Hot air leaves a resistor housing through its top. The part wanted here lets it out, but keeps fingers and water from the live stack below. A thousand are needed yearly.

Datum: centre of the frame's top face, x along, d across.

- Seats: flanges from x ±240 to ±265, 480 deep. M8 posts, 13 mm across flats, clamp it at x ±255, d ±180.
- A roof shelters the area within x ±234 and d ±189 from spray; the margin outside gets wet and must not drain into the openings.
- Side panels have outer faces at d ±241. Cover their top joint, but leave room for a 15 mm socket on screws 15 mm below the frame's top.
- The live stack spans x ±188, d ±190, 19 mm below.
- Stop a 12 mm finger; open area at least 850 cm².
- Exhaust about 250 °C.

Air wants holes and spray wants none, so I keep all openings inside the sheltered area and raise a kerb round them. The sheet is 1 mm aluminised steel, 530 x 485 mm, perforated and beaded on a turret punch. Zinc lasts to about 200 °C in steady heat, and the exhaust is some 50 °C over that, so the coating of galvanised steel would peel and the sheet rust. Aluminised steel stands 400 °C.

There are 320 slots, 40 x 8 mm. The 8 mm width stops a finger, and the total is 320 x 306 mm² = 980 cm². The webs between them are 3 and 5 mm. The slots end at x ±222.5 and d ±174.5.

Four beads, 9 mm wide and 3 mm high, stand between the slots and the wet margin. They are separate strokes, with 2 mm gaps at the corners, which lie beyond the ends of the live stack. Left open, these gaps would let some water from the margin drain into the end slots. These run from x ±222.5 in to x ±182.5, which is 5.5 mm over the stack, so water could drip on live parts. I therefore have each gap degreased and filled to the height of the beads with silicone sealant rated for 300 °C.

Both long edges turn down in 8 mm lips. They pass 0.5 mm outside the side panels, cover the joint, and end 8 mm above the screw axes, so the socket fits. Four 9 mm holes take the posts.

CAD program (CadQuery, mm):

```python
"""Outlet screen, drawn upside down: z runs down from its top face, which lies 1 mm above the frame's top."""

import cadquery as cq

CLEAR = {3: 3.4, 6: 6.6, 8: 9, 10: 11, 12: 13}
THIN = 1  # aluminised steel, as the exhaust is too hot for zinc
BODY_W = 530
FIX_X = 255  # line of the roof posts
OUTLET_D, OUTLET_LIP = 485, 8  # the lip clears a socket on the top panel screws
VENT, VENT_PITCH = (40, 8), (45, 11)  # stops a 12 mm finger
OUTLET_VENTS = (10, 32)  # the roof shelters them from spray at 60 degrees
KERB_X, KERB_D, KERB_W, KERB_H = 230, 182, 9, 3  # four beads turn water on the margin away from the vents
KERB_SIDE, KERB_END = 2 * KERB_X + KERB_W, 2 * (KERB_D - 2 * THIN) - KERB_W  # their corners lie beyond the stack, and sealant fills the gaps there
POST_D = 180

flat = OUTLET_D - 4 * THIN

# the sheet, with a bend and its straight leg rising from each long edge
screen = (
    cq.Workplane("YZ")
    .moveTo(-flat / 2, 0)
    .lineTo(flat / 2, 0)
    .tangentArcPoint((2 * THIN, 2 * THIN))
    .vLineTo(OUTLET_LIP)
    .hLine(-THIN)
    .vLineTo(2 * THIN)
    .tangentArcPoint((-THIN, -THIN))
    .hLineTo(-flat / 2)
    .tangentArcPoint((-THIN, THIN))
    .vLineTo(OUTLET_LIP)
    .hLine(-THIN)
    .vLineTo(2 * THIN)
    .tangentArcPoint((2 * THIN, -2 * THIN))
    .close()
    .extrude(BODY_W / 2, both=True)
)

kerb = (
    cq.Workplane("XY")
    .rarray(1, 2 * KERB_D, 1, 2)
    .slot2D(KERB_SIDE, KERB_W)
    .rarray(2 * KERB_X, 1, 2, 1)
    .slot2D(KERB_END, KERB_W, 90)
    .extrude(-KERB_H, taper=45)
)
screen = screen.union(kerb).cut(kerb.translate((0, 0, THIN)))

openings = (
    cq.Workplane("XY")
    .rarray(*VENT_PITCH, *OUTLET_VENTS)
    .slot2D(*VENT)
    .rarray(2 * FIX_X, 2 * POST_D, 2, 2)
    .circle(CLEAR[8] / 2)
    .extrude(THIN)
)

result = screen.cut(openings)
```
